- Holds two small sensors that tell a router spindle's control whether a tool is clamped or released.
- Datum: midpoint between two M4 threads, 30 mm apart across the shaft, in the flat floor of a well 52 mm above the shaft's axis.
- The sensors point down at the rim of a disc, Ø50 and 2 mm thick, that moves along the shaft. "Clamped" is 3.25 mm behind the datum, "released" 3.25 mm ahead.
- Sensors: M5×0.5, range 1.5 mm, tips 25.5 mm above the axis, each locked by a nut 8 mm across flats. They pass a window 16 mm wide.
- Without a tool the disc stands only 2.5 mm behind "clamped", so the fitter must be able to shift both sensors by 1 mm along the shaft.
- Room on the floor: 9.75 mm behind the datum, 14.25 mm ahead, at least 27 mm to each side.
- Below the floor, the disc and a Ø60 lock nut spin with the shaft. The nut's rear face is 7.25 mm ahead of the datum, and the sensors must not touch it.
- 300 a year.

The two sensing points are only 6.5 mm apart along the shaft, and the lock nuts are 8 mm across flats, so in line they would collide. I set the sensors 4 mm either side of the centre line. Their centres are then √(8² + 6.5²) = 10.3 mm apart, and the nuts clear each other by about 1 mm even corner to corner.

The offset costs little range. At 4 mm off centre the Ø50 rim lies 24.7 mm above the axis, so the gap is 0.8 mm, within the sensor's 1.5 mm.

The plate is laser-cut from 4 mm aluminium 5052-H32, 40 × 16 mm, and tapped. Its thickness gives eight turns of the 0.5 mm thread. The screw holes are slots, 4.5 mm wide and 6.5 mm long, which let the plate shift by just over 1 mm each way. Fully ahead, at 1.25 mm, the "released" sensor clears the spinning lock nut by only 7.25 − 3.25 − 2.5 − 1.25 = 0.25 mm. The shaft is held at its front, some 350 mm away, so 50 K of warmth brings the nut 350 × 0.0000115 × 50 = 0.2 mm nearer. The fitter must therefore leave a gap of at least 0.5 mm, measured cold, and check it before the shaft turns; a shift of 1 mm ahead leaves just that.

The model, in OpenSCAD:

```openscad
// Sensor mount.

$fn = 96;

STROKE = 9;
ROD_GAP = 1;
ROD_TIP = 96;
CLAMPED = 2.5;  // how far ahead of its place without a tool the disc stands when a tool is clamped
COLLAR_Y = ROD_TIP + ROD_GAP;
TARGET_T = 2;
TOOL_SENSORS = [for (s = [[-1, CLAMPED], [1, STROKE]]) [s[0] * 4, COLLAR_Y + TARGET_T / 2 + s[1]]];  // clamped and released; both are off without a tool, or with one that is not home
TOOL_SENSOR_THREAD = 5;  // M5 x 0.5
MOUNT_Y = (TOOL_SENSORS[0][1] + TOOL_SENSORS[1][1]) / 2;
MOUNT_W = 40;
MOUNT_L = 16;
MOUNT_T = 4;
MOUNT_R = 2;
MOUNT_SCREW_X = 15;
MOUNT_SCREW_D = 4.5;
MOUNT_SLOT = 2;

eps = 0.01;


module slot(length, d) {
    hull()
        for (side = [-1, 1])
            translate([0, side * length / 2])
                circle(d = d);
}


module mount_outline() {
    difference() {
        offset(r = MOUNT_R)
            square([MOUNT_W - 2 * MOUNT_R, MOUNT_L - 2 * MOUNT_R], center = true);
        for (side = [-1, 1])
            translate([side * MOUNT_SCREW_X, 0])
                slot(MOUNT_SLOT, MOUNT_SCREW_D);
    }
}


difference() {
    linear_extrude(MOUNT_T)
        mount_outline();
    for (p = TOOL_SENSORS)
        translate([p[0], p[1] - MOUNT_Y, -eps])
            cylinder(d = TOOL_SENSOR_THREAD, h = MOUNT_T + 2 * eps);
}
```
